Inside a robot's largest joints, this hollow part carries everything that spins with the motor, at up to 3200 rpm. Motor torque is 2.7 N m, about 4 at peak; the brake holds 4 N m.

Positions in mm behind the joint's seat:
- Grease seal on 38 mm: 6 to 2 ahead of the seat. The part must end before 6 ahead.
- Gear's wave generator, bore 39.5 with a flat: 8 to 18.
- Second seal on 40: 24 to 28.
- Bearings 40 x 52 x 7: 29 to 36, free to float, and 74 to 81, which takes thrust both ways.
- Magnet ring, bore 51, bonded: 42.5 to 68.5.
- Brake hub and encoder ring, bore 39.5 with a flat: 82.5 to 102.8. From 82.5 to 85 the hub is bored out to 40.08.
- A fixed bush begins at 106.3.
- A tube of 29.9 mm, which turns only as slowly as the joint, runs through the middle.

Two per robot, 6,000 a year.

Strength hardly matters here. At the deepest groove the wall is 2 mm, and 4 N m makes about 1 MPa of shear. Two rubber lips and two bearings decide the material: 42CrMo4, turned, hardened, then ground where they run.

The bore is 33 mm, which leaves 1.55 mm round the slow tube. Outside, diameters fall from the middle toward both ends, so every piece goes on from one end or the other. The magnet ring comes from behind and stops on a 53 mm collar.

The rear bearing sits between a shoulder and a snap ring, since it takes the thrust. The front one has only a shoulder.

Wave generator, brake hub and encoder ring are driven by flats 0.6 mm deep, which need no keys. One 37 mm groove near each end takes a ring that keeps them on, so none of these three relies on adhesive alone. The shaft ends 0.8 mm short of both the gear's limit and the bush.

The model, in CadQuery:

```python
"""Large rotor shaft. Z = 0 is the joint's seat, and z points ahead of it: places behind the seat are negative."""

import cadquery as cq
from math import hypot

BOND = 0.05
LEAD_IN = 0.5
PRESS = 0.01  # a bearing seat (k5) is so much over size


def chamfered(corners):
    """The points of an outline; a third number cuts that corner off."""
    points = []
    for before, (r, z, *cut), after in zip(corners[-1:] + corners, corners, corners[1:] + corners[:1]):
        for other in (before, after) if cut else ():
            share = cut[0] / hypot(other[0] - r, other[1] - z)
            points.append((r + (other[0] - r) * share, z + (other[1] - z) * share))
        points += [] if cut else [(r, z)]
    return points


FLAT = 0.6
END_STEP = 0.5
TAIL_LAND = 1.2
BUSH_L = 4.7
BUSH_GAP = 0.8

# J1 and J2
teeth_w, depth, lid, cup_z = 10, 26, 8, 6
stack, overhang, rotor_bore = 26, 5.5, 51
shaft_d, shaft_bore = 40, 33
bearing, bearing_w = 52, 7
clip_d, clip_w, end_groove = 39, 1.5, 37
lip_w, rear_t, brake_l, encoder_l = 4, 6, 20, 10

# the stations along the axis, from the gear's teeth back to the encoder
teeth_z = lid - depth
wall_z = -depth - bearing_w - lip_w + 1
stack_top = wall_z - 1 - overhang
stack_end = stack_top - stack
flange_z = stack_end - overhang - 1
brake_z = flange_z - rear_t
encoder_z = brake_z - brake_l
end_z = encoder_z - encoder_l
clip_z = brake_z - clip_w
tail_z = end_z + BUSH_L + BUSH_GAP
code_z = tail_z + TAIL_LAND + clip_w
end_rings = (teeth_z + teeth_w, tail_z + TAIL_LAND)

# The nose runs in the gear's inner seal, which keeps the grease out of the bore.
bore = shaft_bore / 2
nose = (shaft_d - 2) / 2
end = (shaft_d - END_STEP) / 2
seat = (shaft_d + PRESS) / 2
rotor = (rotor_bore - BOND) / 2
tip = cup_z - 0.8
cam = teeth_z + teeth_w
shoulder = brake_z + bearing_w
step = shaft_d / 2 + 1.2
collar = rotor_bore / 2 + 1

shaft_profile = [
    (bore, tip), (nose, tip, LEAD_IN), (nose, cam), (end, cam, 0.3), (end, teeth_z),
    (seat, teeth_z - 0.9), (seat, wall_z), (step, wall_z),
    (step, stack_top + 2), (collar, stack_top + 2), (collar, stack_top),
    (rotor, stack_top), (rotor, stack_end, LEAD_IN), (step, stack_end), (step, shoulder),
    (seat, shoulder), (seat, clip_z - 1.5), (end, clip_z - 2), (end, code_z, 0.3),
    (nose, code_z), (nose, tail_z, 0.3), (bore, tail_z),
]

# Diameter, from and to.
clip_grooves = [(clip_d, clip_z, brake_z)] + [(end_groove, z, z + clip_w) for z in end_rings]

shaft_flats = [(teeth_z, teeth_z + teeth_w), (tail_z, clip_z - 2)]

shaft = cq.Workplane("XZ").polyline(chamfered(shaft_profile)).close().revolve(360, (0, 0), (0, 1))

for groove, low, high in clip_grooves:
    shaft = shaft.cut(
        cq.Workplane("XY", origin=(0, 0, low)).circle(bearing / 2).circle(groove / 2).extrude(high - low)
    )

for low, high in shaft_flats:
    shaft = shaft.cut(
        cq.Workplane("XY", origin=(end - FLAT, 0, low))
        .box(5, shaft_d, high - low, centered=(False, True, False))
    )

result = shaft
```
